Rear half of the case for a four-pole switch, 400 V and 250 A, poles at 35 mm pitch. Datum: middle of the rear face, y up, z forward.

- **Carrier:** M4 nuts at x = ±35, y = ±64.
- **Straps:** 5 mm copper, 26 mm wide, front faces at z = 25; M8 terminals at y = ±72.
- **Cover:** fills y = ±59 from z = 43 to 70. Guards can rest on the ends at z = 70.
- **Contact shaft:** 15 mm journals between poles, at y = -19, z = 43.
- **Frame pin:** holds the mechanism, clamped between base and cover; 5 mm steel, 32 mm long, its middle at x = 17.5, y = -37, z = 43.
- **Phase barriers:** 2 mm sheets, slid from the front into the upper ends of the three partitions; each has a prong 8 mm wide and 7 mm deep at y = 74.
- **Tapping screws:** 4.2 mm for each strap at y = ±55; 3.5 mm at x = ±35 for the cover (y = -51 and 22) and for a guard (y = -76).
- **Yokes:** one steel U per pole, 30 x 18 mm, at y = 16.5, z = 4 to 31. A live 6 mm arm enters its 11 mm slot and must stay insulated from it.

The next switch is 145 mm along; a cleat lies 88 mm below the middle. Expect arcs, 6 kV impulse, and 150 N on the handle 138 mm from the carrier. 1,200 a year.

Arcs, heat and 400 V call for a thermoset that insulates and doesn't melt, so the base is compression-moulded BMC. At 1,200 a year a mould pays, as the many pockets come out finished.

It measures 140 x 170 x 70 mm. Partitions about 8 mm thick leave 26.6 mm per pole at the 26 mm straps. These rest at z = 20, above traps for the terminal nuts.

Each yoke pocket opens only to the rear. A 1.8 mm wall lines the yoke's slot, so no joint leads from the live arm to the steel.

The shaft's bearings are half round, closed by the cover, so the assembled shaft can be laid in. Ribs 2.5 mm high along the partitions block arc gas at the joint, except for 14 mm below each bearing, where only flat faces meet; the switch's breaking test must show that no arc crosses there.

The M4 holes run through the full 70 mm, so their clamping only squeezes the moulding. The handle load adds about 150 x 138 / 128 = 162 N, shared by the two screws at one end.

The outside is widest at z = 20, where the mould parts, with 0.5° draft both ways.

The part in build123d (millimetres):

```python
"""Output switch base."""

import math
from build123d import *

UNIT_PITCH, MAIN_PITCH = 35, 45
TERMINAL_THREAD = {UNIT_PITCH: 8, MAIN_PITCH: 10}
DRAFT = 0.5
CASE_LENGTH, CASE_SPLIT, CASE_DEPTH, CASE_WALL, PARTITION = 170, 43, 70, 3, 8
CHAMBER_END = 55
END_WALL = 4
CASE_CORNER = 2
CASE_FILLET = 1
COVER_END = CHAMBER_END + END_WALL  # beyond it the base's partitions rise to the front in one piece
BAFFLE_STARTS, BAFFLE_SIZE = (-41, -10.5), 2.5  # on each partition a rib runs from the bearing to the upper end, and one from beyond the frame pin to the lower; they enter the cover, and shut the joint there against arc gas
TERMINAL_AT, FOOT_SCREW_AT, STRAP_SCREW_AT, HOOD_SCREW_AT = 72, 64, 55, 76
FOOT_SCREWS, COVER_SCREWS = (-FOOT_SCREW_AT, FOOT_SCREW_AT), (-51, 22)
SCREW_BOSS_D = 10.4
SPIGOT_D = 7
STRAP_SEAT = 20
CROSS_WALL = 9
YOKE_AT = 16.5
YOKE_STACK = 18
YOKE_WIDTH = 30
YOKE_SPAN = (4, 31)
YOKE_SLOT = (11, 13.8)
YOKE_WALL, ARM_SLOT = 1.8, 7.2
BARRIER_THICK = 2
BARRIER_TONGUE = 3
PRONG_AT = 74
PRONG_SIZE = (8, 7)
SHAFT_AT = (CASE_SPLIT, -19)
FRAME_PIN_AT = (CASE_SPLIT, -37)
SLEEVE_D = 15
RUNNING_PLAY = 0.2
FRAME_PIN_D = 5
FRAME_PIN_SEAT = 2.5
ARM_PIVOT_AT = (-18, -4)
ARM_TIP_AT = (4, 57)
TIP_AT = SHAFT_AT[1] + ARM_PIVOT_AT[1] + ARM_TIP_AT[1]
CHUTE_PLAY = 0.5
CLEARANCE = {3.5: 4, 4: 4.5, 4.2: 4.8, 5: 5.5, 6: 6.6, 8: 9, 10: 11}
PILOT, PILOT_DEPTH = {3.5: 3, 4.2: 3.6}, 12.5  # for tapping screws in glass-filled thermosets
HEXAGON = {5: (8, 3.5, 4.7), 6: (10, 4, 5.2), 8: (13, 5.3, 6.8), 10: (16, 6.4, 8.4)}  # across flats, head, nut
LOW = (Align.CENTER, Align.CENTER, Align.MIN)
HIGH = (Align.CENTER, Align.CENTER, Align.MAX)


def spaced(count, pitch, middle=0):
    return [middle + (k - (count - 1) / 2) * pitch for k in range(count)]


def mechanism_pole(poles, pitch):
    """The mechanism stands over L2."""
    return spaced(poles, pitch)[-2]


def case_screws(poles, pitch, heights):
    """Screws in the outer partitions."""
    return [(x, y) for x in spaced(2, (poles - 2) * pitch) for y in heights]


def frame_pin_length(pitch):
    return pitch - PARTITION + 2 * FRAME_PIN_SEAT


def outline(points, radius=0):
    """A polygon whose corners are rounded: all by one radius, or each by its own."""
    radii = radius if isinstance(radius, list) else [radius] * len(points)
    leftward = sum(a[0] * b[1] - a[1] * b[0] for a, b in zip(points, points[1:] + points[:1])) > 0
    with BuildSketch(mode=Mode.PRIVATE) as shape:
        Polygon(*(points if leftward else points[::-1]), align=None)
        for r in sorted(set(radii) - {0}):
            corners = [p for p, own in zip(points, radii) if own == r]
            fillet([v for v in shape.vertices() if any(math.dist((v.X, v.Y), p) < 1e-6 for p in corners)], r)
    return shape.sketch


def oblong(x0, x1, y0, y1, radius=0):
    return outline([(x0, y0), (x1, y0), (x1, y1), (x0, y1)], radius)


def centred(width, length, radius=0):
    return oblong(*spaced(2, width), *spaced(2, length), radius)


def drafted(sketch, start, end, angle=DRAFT, edge=0):
    """A moulded block or core that narrows from one height to another, where its edges may be rounded."""
    with BuildPart(mode=Mode.PRIVATE) as block:
        extrude(Pos(0, 0, start) * sketch, amount=abs(end - start), dir=(0, 0, end - start))
        walls = block.faces().filter_by(Plane.XY, reverse=True)
        draft(walls, Plane.XY.offset(start), math.copysign(angle, end - start))
        if edge:
            fillet(block.edges().group_by(Axis.Z)[-(end > start)], edge)
    return block.part


def lathed(profile):
    """A round piece about z, from its (radius, z) outline."""
    with BuildPart() as piece:
        revolve(Plane.XZ * outline(profile), Axis.Z)
    return piece.part


def shaft_seats(poles, pitch):
    """The bearings of the contact shaft and the seats of the frame pin, half in the base and half in the cover."""
    with BuildPart(mode=Mode.PRIVATE) as seats:
        with Locations((0, SHAFT_AT[1], CASE_SPLIT)):
            Cylinder((SLEEVE_D + RUNNING_PLAY) / 2, (poles - 1) * pitch, rotation=(0, 90, 0))
        with Locations((mechanism_pole(poles, pitch), FRAME_PIN_AT[1], CASE_SPLIT)):
            Cylinder(FRAME_PIN_D / 2, frame_pin_length(pitch) + RUNNING_PLAY, rotation=(0, 90, 0))
    return seats.part


def base_chamber(pitch):
    """The room of one pole in the base: a trough with a slotted wall over the yoke, and under the straps a well for the braids, pockets and two nut traps."""
    half, end = (pitch - PARTITION) / 2, CASE_LENGTH / 2
    inner, mouth = half - CHUTE_PLAY, half + (CASE_DEPTH - CASE_SPLIT) * math.tan(math.radians(DRAFT))
    thread = TERMINAL_THREAD[pitch]
    flats, _, nut = HEXAGON[thread]
    near, far = spaced(2, CROSS_WALL, STRAP_SCREW_AT)
    low, high = spaced(2, YOKE_STACK + 2 * (YOKE_WALL + 2 * RUNNING_PLAY), YOKE_AT)
    top = YOKE_SPAN[1] + YOKE_WALL
    boss = flats / 2 + 2.5
    with BuildSketch(mode=Mode.PRIVATE) as trap:
        RegularPolygon(flats / 2 + RUNNING_PLAY, 6, major_radius=False, rotation=30)
    with BuildPart(mode=Mode.PRIVATE) as room:
        add(drafted(oblong(-mouth, mouth, -end - 1, end + 1), CASE_DEPTH, STRAP_SEAT))
        add(drafted(oblong(-mouth, mouth, -near, low - 1), CASE_DEPTH, CASE_WALL, edge=CASE_FILLET))
        add(drafted(oblong(-pitch / 2, pitch / 2, low, high), STRAP_SEAT, top, edge=CASE_FILLET), mode=Mode.SUBTRACT)
        add(drafted(oblong(-ARM_SLOT / 2, ARM_SLOT / 2, 0, high + 1), top, top - YOKE_SLOT[1] + RUNNING_PLAY))
        add(drafted(oblong(-inner, inner, TIP_AT + 1, near, CASE_CORNER), STRAP_SEAT, CASE_WALL, edge=CASE_FILLET))
        for side in (-1, 1):
            for flank in (-1, 1):
                add(drafted(oblong(flank * boss, flank * inner, side * far, side * (end - CASE_WALL), 1.5), STRAP_SEAT, CASE_WALL, edge=CASE_FILLET))
            with Locations((0, side * TERMINAL_AT)):
                add(drafted(trap.sketch, STRAP_SEAT, STRAP_SEAT - nut))
            with Locations((0, side * TERMINAL_AT, CASE_WALL + 1)):
                Cone(thread / 2 + 0.3, thread / 2 + 0.8, STRAP_SEAT - nut, align=LOW)
    return room.part


def yoke_pocket():
    """Open to the base's back only, so that no joint leads from the pole to the steel."""
    play = RUNNING_PLAY + 2 * YOKE_SPAN[1] * math.tan(math.radians(DRAFT))
    with BuildPart(mode=Mode.PRIVATE) as pocket:
        add(drafted(centred(YOKE_WIDTH + play, YOKE_STACK + play), 0, YOKE_SPAN[1]))
        add(drafted(centred(YOKE_SLOT[0] - RUNNING_PLAY, 2 * YOKE_STACK), YOKE_SPAN[1], YOKE_SPAN[1] - YOKE_SLOT[1] + RUNNING_PLAY, edge=CASE_FILLET), mode=Mode.SUBTRACT)
    return pocket.part


def baffle_post(play, start, end):
    """The upright end of a baffle, or its groove in the cover's end."""
    return drafted(centred(BAFFLE_SIZE + 2 * play, 2 * (BAFFLE_SIZE + play), 1), start, end)


def baffles(poles, pitch, play):
    """The ribs and spigots on the base's partitions, or their grooves and sockets in the cover."""
    half, top = BAFFLE_SIZE / 2 + play, CASE_SPLIT + BAFFLE_SIZE + 2 * play
    with BuildPart(mode=Mode.PRIVATE) as ribs:
        with GridLocations(pitch, 0, poles - 1, 1):
            for start, side in zip(BAFFLE_STARTS, (-1, 1)):
                add(drafted(oblong(-half, half, start, side * (COVER_END + 2), 1), CASE_SPLIT, top, 3))
        with Locations(*case_screws(poles, pitch, COVER_SCREWS)):
            add(round_core(SPIGOT_D + 2 * play, CASE_SPLIT, top, 3))
    return ribs.part


def round_core(d, start, end, angle=DRAFT):
    """A moulded boss or pin that narrows from one height to another."""
    return lathed([(0, start), (d / 2, start), (d / 2 - abs(end - start) * math.tan(math.radians(angle)), end), (0, end)])


def cored_pilot(thread):
    """The blind hole for a tapping screw, under z = 0."""
    taper = PILOT_DEPTH * math.tan(math.radians(DRAFT))
    with BuildPart(mode=Mode.PRIVATE) as pin:
        Cone((PILOT[thread] - taper) / 2, (PILOT[thread] + taper) / 2, PILOT_DEPTH, align=HIGH)
    return pin.part


def case_block(poles, pitch, start, end, length=CASE_LENGTH):
    """The outside of a base or a cover. The case is widest at the straps' seats, where the base's mould parts."""
    width = poles * pitch - 2 * (start - STRAP_SEAT) * math.tan(math.radians(DRAFT))
    return drafted(centred(width, length, CASE_CORNER), start, end, edge=CASE_FILLET)


poles = 4
pitch = UNIT_PITCH

with BuildPart() as base:
    add(case_block(poles, pitch, STRAP_SEAT, CASE_DEPTH))
    add(drafted(centred(2 * poles * pitch, 2 * (COVER_END + CHUTE_PLAY)), CASE_DEPTH, CASE_SPLIT), mode=Mode.SUBTRACT)
    add(case_block(poles, pitch, STRAP_SEAT, 0))
    with GridLocations(pitch, 0, poles, 1):
        add(base_chamber(pitch), mode=Mode.SUBTRACT)
        with Locations((0, YOKE_AT)):
            add(yoke_pocket(), mode=Mode.SUBTRACT)
    for y, root in zip(COVER_SCREWS, (CASE_WALL, YOKE_SPAN[1] + YOKE_WALL)):
        with Locations(*case_screws(poles, pitch, [y])):
            add(round_core(SCREW_BOSS_D, CASE_SPLIT, root, -DRAFT))
    add(baffles(poles, pitch, 0))
    with GridLocations(pitch, 2 * COVER_END, poles - 1, 2):
        add(baffle_post(0, CASE_SPLIT, CASE_DEPTH))
    add(shaft_seats(poles, pitch), mode=Mode.SUBTRACT)
    with GridLocations(pitch, CASE_LENGTH, poles - 1, 2):  # grooves guide the phase barriers
        add(drafted(centred(BARRIER_THICK + 1.2, 2 * BARRIER_TONGUE + 1.2), CASE_DEPTH, STRAP_SEAT - 0.5), mode=Mode.SUBTRACT)
    with Locations((0, PRONG_AT)), GridLocations(pitch, 0, poles - 1, 1):  # the draft of these pockets wedges their prongs
        add(drafted(centred(BARRIER_THICK + 0.05, PRONG_SIZE[0]), CASE_DEPTH, CASE_DEPTH - PRONG_SIZE[1] - 0.5), mode=Mode.SUBTRACT)
    with Locations(*case_screws(poles, pitch, FOOT_SCREWS)):
        add(round_core(CLEARANCE[4], CASE_DEPTH, 0, -DRAFT), mode=Mode.SUBTRACT)
    with Locations(*[(x, y, CASE_SPLIT + BAFFLE_SIZE) for x, y in case_screws(poles, pitch, COVER_SCREWS)]):
        add(cored_pilot(3.5), mode=Mode.SUBTRACT)
    with Locations((0, -HOOD_SCREW_AT, CASE_DEPTH)), GridLocations(pitch, 0, poles - 1, 1):
        add(cored_pilot(3.5), mode=Mode.SUBTRACT)
    with Locations((0, 0, STRAP_SEAT)), GridLocations(pitch, 2 * STRAP_SCREW_AT, poles, 2):
        add(cored_pilot(4.2), mode=Mode.SUBTRACT)

result = base.part
```
